- Job: carry the flight electronics in the nose of a spraying drone, above the wiring.
- It rests on eight posts with M3 threads. From the front post at (0, 0), y rearward: (±69, 26), (±62, 69), (0, 94), (±67, 135).
- It holds, on adhesive pads: a flight controller 72.6 x 48 mm (87 g), power module 53.4 x 34.4 (41 g), radio receiver 46 x 32 (14 g), satellite receiver 62 across (45 g) and data hub 50 x 30 (22 g). The satellite receiver contains a compass.
- Room: x ±77, where two ribs of the body rise past the plate's underside; y from -12. A cable bundle rises through a 16 mm hole centred at (0, 152), which must stay clear.
- Dry, but warm and shaken by the rotors. Bare solder joints may touch it.
- 3,000 a year.

Five modules in three rows need 34.4 + 48 + 62 = 144.4 mm of length. The plate is 149 mm long and 148 wide, and ends 1 mm short of the cable hole.

A compass and bare joints rule out steel and make bare aluminium a risk, so I use phenolic laminate, which neither conducts nor disturbs the compass. A flat plate needs no mould: it is routed from 3 mm sheet, and the holes are drilled in the same set-up.

The load is only 209 g. Eight screws through 3.4 mm holes are there for shaking; the two on the middle line hold the plate between its sides. The top stays plain, so that a module can be moved or replaced by another make. Corners have a 6 mm radius.

CAD program (build123d, mm):

```python
"""Deck. Drawn from the drone's own origin: the front post, the brief's (0, 0), is at (0, -254) here. y runs rearward, and z = 0 is the underside."""

import math
from functools import cache
from build123d import *

DECK_THICK = 3
DECK_HALF = 74
DECK_Y = (-260, -111)
DECK_SCREWS = [(side * x, y) for side in (-1, 1) for x, y in ((69, -228), (62, -185), (67, -119))] + [(0, -160), (0, -254)]
Z = Vector(0, 0, 1)
ADD = Mode.ADD
CUT = Mode.SUBTRACT


def tan(degrees):
    return math.tan(math.radians(degrees))


def turned(profile, plane=Plane.XY, mode=ADD):
    """Revolves (radius, height) points about the plane's normal."""
    with BuildSketch(Plane(plane.origin, plane.x_dir, -plane.y_dir)) as section:
        Polygon(*profile, align=None)
    revolve(section.sketch, Axis(plane.origin, plane.z_dir), mode=mode)


def rod(at, along, d, length, draft=0, mode=ADD):
    turned([(0, 0), (d / 2, 0), (d / 2 - length * tan(draft), length), (0, length)], Plane(at, z_dir=along), mode)


def hole(at, along, d, depth, draft=0):
    rod(at, along, d, depth, draft, CUT)


def corner_ways(corners):
    """Each corner's point, the ways in and out, and the angle between them."""
    points = [Vector(c[0], c[1]) for c in corners]
    ways = [(q - p).normalized() for p, q in zip(points, points[1:] + points[:1])]
    return [(p, a, b, math.atan2(a.cross(b).Z, a.dot(b))) for p, a, b in zip(points, ways[-1:] + ways, ways)]


def shrunk(corners, inset):
    """An outline's (x, y, radius) corners, moved inward."""
    found, moved = corner_ways(corners), []
    hand = math.copysign(1, sum(turn for *_, turn in found))
    for corner, (p, a, b, turn) in zip(corners, found):
        p = p + Z.cross(a + b).normalized() * (hand * inset / math.cos(turn / 2))
        moved.append((p.X, p.Y, corner[2] - inset * hand * math.copysign(1, turn) if len(corner) > 2 and corner[2] else 0))
    return moved


def contour(corners, inset=0):
    """A closed wire through (x, y) or (x, y, radius) corners, moved inward by inset."""
    corners, bends = shrunk(corners, inset), []
    for (_, _, r), (p, a, b, turn) in zip(corners, corner_ways(corners)):
        run = r * abs(math.tan(turn / 2))
        bends.append((p - a * run, p + (b - a).normalized() * (r / math.cos(turn / 2) - r), p + b * run) if r else (p,))
    edges = []
    for bend, following in zip(bends, bends[1:] + bends[:1]):
        edges += [Edge.make_three_point_arc(*bend)] if len(bend) > 1 else []
        edges += [Edge.make_line(bend[-1], following[0])] if (bend[-1] - following[0]).length > 1e-6 else []
    return Wire(edges)


def pad(corners, plane, height, draft=0, mode=ADD, both=False, inset=0):
    """Extrudes an outline from the plane; with draft it narrows on the way."""
    heights = (-height, 0, height) if both else (0, height)
    if draft:
        add(Solid.make_loft([plane.offset(h) * contour(corners, inset + abs(h) * tan(draft)) for h in heights], ruled=True), mode=mode)
    else:
        extrude(plane.offset(heights[0]) * Face(contour(corners, inset)), height - heights[0], dir=plane.z_dir, mode=mode)


def rect(x0, y0, x1, y1, r=0):
    return [(x0, y0, r), (x1, y0, r), (x1, y1, r), (x0, y1, r)]


DECK_OUTLINE = rect(-DECK_HALF, DECK_Y[0], DECK_HALF, DECK_Y[1], 6)


@cache
def make_deck():
    with BuildPart() as part:
        pad(DECK_OUTLINE, Plane.XY, DECK_THICK)
        for x, y in DECK_SCREWS:
            hole((x, y, 0), Z, 3.4, DECK_THICK)
    return part.part


result = make_deck()
```
